A lobby robot has a touch screen on its chest, and visitors jab at it. Design the housing that holds the display to the chest. Datum: the display's centre, and the chest's flat front face.

- Display: 165 × 100 × 5 mm, lit over 154 × 86 mm. Presses must go into its rim, not its back.
- Front trim: a flat panel of 187.4 × 108.4 × 2 mm, stuck on over the display.
- Chest: 200 mm wide, wall 2.5 mm, flat only over about 116 × 93 mm (from 39 mm above to 54 mm below the centre) and curving back beyond that, with holes for 2.9 × 9.5 tapping screws from inside at ±48 mm sideways, 20 mm above and 28 mm below the centre.
- The display's ribbon enters the chest through a slot of 26 × 8 mm, 18 mm above the centre.
- Stand no more than 25 mm off the chest.
- Load: 20 N anywhere on the screen.
- Painted, indoors, 500 a year.

The presses decide the inside. A closed rib, 158 × 92 mm outside and 1.4 mm thick, stands up from the floor and carries the display just outside its lit area. Sixteen short cross ribs centre the display with 0.4 mm of play at each edge and end level with its face, where they back the trim panel.

The tray is moulded in ABS with 2.5 mm walls and opens forward, so the ribs, the bosses and the trim's recess all leave the mould the same way. It measures 191 × 112 mm and stands 22 mm off the chest. The last 8 mm taper inward, which makes it look thinner. The inside corners along the floor and the taper have a 1.25 mm radius, the four upright ones 2 mm. The closed rib, the cross ribs and the bosses are drawn sharp where they meet the tray, and need a 0.5 mm radius there before the mould is cut.

Four bosses, 11 mm long, take the screws from the chest and end 4 mm short of the display's back. The tray's back reaches 29 mm past the chest's flat on each side, so 20 N at the tray's edge tips it about the flat's edge, 37.5 mm further in. The two far screws, 106 mm from there, hold that with about 3.5 N each. The slot for the ribbon matches the one in the chest.

The part in CadQuery (millimetres):

```python
"""Screen housing. The display's rim lies on a closed rib, which takes the fingers' presses; cross ribs centre it and carry the bezel.
The display's centre is at x = 0, z = 494 and the chest's flat face at y = -62; z points up, and the screen looks toward -y."""

import math
import cadquery as cq

WALL, THIN = 2.5, 2  # the moulded wall; the radius of its upright inside corners, and the plastic that closes a boss's end
CORNER = WALL / 2
CHEST_DEPTH = 62
SCREEN_Z, SCREEN, SCREEN_Y = 494, (191, 112), -84
DISPLAY = (165, 100, 5)
BEZEL_THICK = 2
DISPLAY_SEAT, RIB, RIB_PITCH = (158, 92), 1.4, 36
RIB_DRAFT = 0.01


def across(y=0, z=SCREEN_Z):
    """Sketches (x, z) at y; its heights run toward the front."""
    return cq.Workplane("XZ", origin=(0, y, z))


def oblong(width, height, radius):
    return cq.Sketch().rect(width, height).vertices().fillet(radius)


def screen_form(wall=0):
    """The tray of the screen, tapered toward the chest like a monitor's back."""
    levels = [(-SCREEN_Y + bool(wall), wall), (CHEST_DEPTH + 8 + wall * 0.4, wall + 0.4), (CHEST_DEPTH + wall, 8.4 + wall * 0.4)]
    outlines = [
        oblong(SCREEN[0] - 2 * by, SCREEN[1] - 2 * by, THIN if wall else max(4 - by, 0.3)).moved(cq.Location(cq.Vector(0, 0, height)))
        for height, by in levels
    ]
    return across().placeSketch(*outlines).loft(ruled=True)


def pegs(y, d1, d2, length):
    """Round pins or holes at the screen's four posts, from y toward the front."""
    peg = cq.Solid.makeCone(d1 / 2, d2 / 2, length)
    return across(y, SCREEN_Z - 4).rarray(96, 48, 2, 2).eachpoint(lambda at: peg.moved(at), True, True)


SCREEN_BOSS = 11
RIBBON_Z = 512

ledge, (wide, high) = -SCREEN_Y - BEZEL_THICK, SCREEN
taper = math.degrees(math.atan(RIB_DRAFT))

# the closed rib under the display's rim, thicker toward the chest
seat = ledge - DISPLAY[2]
rib_height = seat - CHEST_DEPTH
spread = rib_height * RIB_DRAFT
outer = (
    across(-CHEST_DEPTH)
    .placeSketch(oblong(DISPLAY_SEAT[0] + 2 * spread, DISPLAY_SEAT[1] + 2 * spread, 4 + spread))
    .extrude(rib_height, taper=taper)
)
inner = (
    cq.Workplane(cq.Plane(origin=(0, -seat, SCREEN_Z), xDir=(1, 0, 0), normal=(0, 1, 0)))
    .placeSketch(oblong(DISPLAY_SEAT[0] - 2 * RIB, DISPLAY_SEAT[1] - 2 * RIB, 4 - RIB))
    .extrude(rib_height, taper=taper)
)
rim = outer.cut(inner)

# the cross ribs, drawn at their roots
cross_height = ledge - CHEST_DEPTH
growth = 2 * cross_height * RIB_DRAFT
side_ribs = (
    across(-CHEST_DEPTH)
    .rarray(DISPLAY[0] + 2 * 6.4, RIB_PITCH, 2, 3)
    .rect(12 + growth, RIB + growth)
    .extrude(cross_height, taper=taper)
)
end_ribs = (
    across(-CHEST_DEPTH)
    .rarray(RIB_PITCH, DISPLAY[1] + 2 * 4.4, 5, 2)
    .rect(RIB + growth, 8 + growth)
    .extrude(cross_height, taper=taper)
)

bosses = pegs(-CHEST_DEPTH, 6.2 + 2 * SCREEN_BOSS * math.tan(math.radians(0.6)), 6.2, SCREEN_BOSS)
pilot_length = SCREEN_BOSS - THIN + 2
pilots = pegs(2 - CHEST_DEPTH, 2.45, 2.45 - 2 * pilot_length * math.tan(math.radians(0.55)), pilot_length)

room = (
    screen_form(WALL)
    .edges()
    .filter(lambda e: abs(e.startPoint().y - e.endPoint().y) < 0.01 and e.Center().y > SCREEN_Y)
    .fillet(CORNER)
)
room = room.cut(rim).cut(side_ribs).cut(end_ribs).cut(bosses)

bezel_seat = across(-ledge).placeSketch(oblong(wide - 3.2, high - 3.2, 2.6)).extrude(4)
screen_window = across(-50, RIBBON_Z).placeSketch(oblong(26, 8, 3)).extrude(20)

result = screen_form().cut(room).cut(bezel_seat).cut(screen_window).cut(pilots)
```
